The underside of a robot base needs closing, together with the connector box behind it. Origin on the waist axis at bench level, x forward.

The base has a recess 4 mm deep, from x 68 rearward, y ±50, with M3 threads at (±45, ±43). The connector box joins on behind. Its front lips stand between x −90.5 and −92.5, outside y ±40. Its side walls are at y ±61 and its rear lips start at x −141, outside y ±49.5. Behind these lips stands the connector panel, with its inner face at x −143. Gaps must stay under 2.5 mm.

The part also carries a post for the cable clamp at (−40, −13.75), held by an M4 button screw from below, head 2.2 mm high. Nothing may touch the bench. Loads are only the cables' own. Indoors, 1,000 a year.

A flat laser-cut sheet does this job; zinc plating protects it underneath, where nobody looks.

The thickness comes from the M4 screw head. In a 4 mm recess, a 1.5 mm sheet leaves 2.5 mm, and the 2.2 mm head clears the bench by 0.3. A 2 mm sheet would leave 2.0, and the robot would stand on the screw.

The outline is one piece for both rooms. It is 98 mm wide under the base, narrows to 78 mm to pass between the box's front lips, widens to 120 mm inside the box, and ends in a tongue 97 mm wide between the rear lips. The gaps are 1 mm at the sides and 2 mm at the front end and at the box's rear lips. In front of the front lips the gap is 3.5 mm, but the base closes it from above. Behind them nothing does, and 3.5 mm would miss the limit by 1 mm, so the edge there stands at x −94.5, which leaves 2 mm. Without the tongue, the plate would end at x −139 and leave 4 mm to the connector panel, 1.5 mm over the limit. The tongue runs on to x −142, which leaves 1 mm. It is only 3 mm long, so its corner radii are 1 mm. Four 3.4 mm holes take the M3 screws and one 4.5 mm hole the clamp's post.

The model, in CadQuery:

```python
"""Bottom plate."""

import cadquery as cq


def grid(us, vs):
    return [(u, v) for u in us for v in vs]


def clip_rise(bundle):
    """How far a P-clip holds the middle of a bundle off its seat."""
    return bundle / 2 + CLIP_BAND


def clip_screw(bundle):
    """How far a P-clip's screw lies beside the middle of its bundle."""
    return clip_rise(bundle) + 4.5


CLEARANCE = {3: 3.4, 4: 4.5}
FLOOR_SCREWS, FLOOR_RECESS, FLOOR_SHEET = grid((-45, 45), (-43, 43)), 4, 1.5
FLOOR = [(66, -49), (66, 49), (-87, 49), (-87, 39), (-94.5, 39), (-94.5, 60), (-139, 60),
         (-139, 48.5), (-142, 48.5), (-142, -48.5), (-139, -48.5),  # the tongue between the box's rear lips
         (-139, -60), (-94.5, -60), (-94.5, -39), (-87, -39), (-87, -49)]
CLIP_BAND = 1
WIDE_BUNDLE = 16.5
CLIP_SCREW = [(-40, -clip_screw(WIDE_BUNDLE))]

result = (
    cq.Workplane("XY", origin=(0, 0, FLOOR_RECESS - FLOOR_SHEET))
    .polyline(FLOOR).close()
    .extrude(FLOOR_SHEET)
    .edges("|Z and >X").fillet(10)
    .edges("|Z and (>Y or <Y)").fillet(2)
    .edges("|Z").edges(cq.selectors.BoxSelector((-96, -50, 0), (-86, 50, 10))).fillet(2)
    # the tongue
    .edges("|Z").edges(cq.selectors.BoxSelector((-143, -50, 0), (-138, 50, 10))).fillet(1)
    .faces(">Z").workplane(origin=(0, 0, 0))
    .pushPoints(FLOOR_SCREWS).hole(CLEARANCE[3])
    .pushPoints(CLIP_SCREW).hole(CLEARANCE[4])
)
```
